Each drone stands on four splayed legs, so we need 600 a year.

Measure along the leg from the centre of its rubber foot. The foot is a cap for a 20 mm round end and reaches 14 mm up the leg. At the top the leg fills a socket of 20.3 mm bore, from 334 to 384 mm, where an M4 bolt crosses it at 359 mm, fore and aft. The leg leans 29° from upright, sideways.

In a hard landing the ground pushes up with 338 N, and a foot that catches adds 100 N fore or aft. If one leg lands alone it may see twice the upward load, and it should not stay bent. Wet grass, stones, −20 to 50 °C.

Bending at the socket's mouth decides. The lever is 334 × sin 29° = 162 mm, so 338 N gives 55 N m. A catching foot adds 33 N m across it, 64 N m together.

The socket and the foot fix 20 mm outside. With a 1.5 mm wall the section modulus is 375 mm³, and the stress 171 MPa. A leg that lands alone with 676 N reaches about 290 MPa. Drawn 7075-T6 tube yields well above that, so it springs back.

Making it takes three steps: saw to 384 mm, drill once, and paint with white two-pack polyurethane, cut ends and hole too, because bare 7075 pits in wet grass. A coat of 0.05 mm makes the leg 20.1 mm, which still enters the 20.3 mm socket. The 4.2 mm cross hole lies at 359 mm, inside the socket, and runs fore and aft. For the main, sideways bending that is the neutral line, so the hole costs almost no strength. Both ends stay plain.

The model, in build123d:

```python
"""Leg."""

from build123d import *

LEG_D = 20
LEG_WALL = 1.5
LEG_LENGTH, SOCKET_LENGTH = 384, 50
FOOTED = (Align.CENTER, Align.CENTER, Align.MIN)
CUT = Mode.SUBTRACT


def rod(d, start, end, mode=Mode.ADD):
    way = Vector(end) - Vector(start)
    with Locations(Plane(start, z_dir=way)):
        Cylinder(d / 2, way.length, align=FOOTED, mode=mode)


def bore(d, start, end):
    rod(d, start, end, CUT)


def tube(size, length):
    d, wall = size
    with BuildPart() as part:
        with BuildSketch():
            Circle(d / 2)
            Circle(d / 2 - wall, mode=CUT)
        extrude(amount=length)
    return part.part


LEG_PIN_Z = LEG_LENGTH - SOCKET_LENGTH / 2

with BuildPart() as part:
    add(tube((LEG_D, LEG_WALL), LEG_LENGTH))
    bore(4.2, (-LEG_D, 0, LEG_PIN_Z), (LEG_D, 0, LEG_PIN_Z))

result = part.part
```
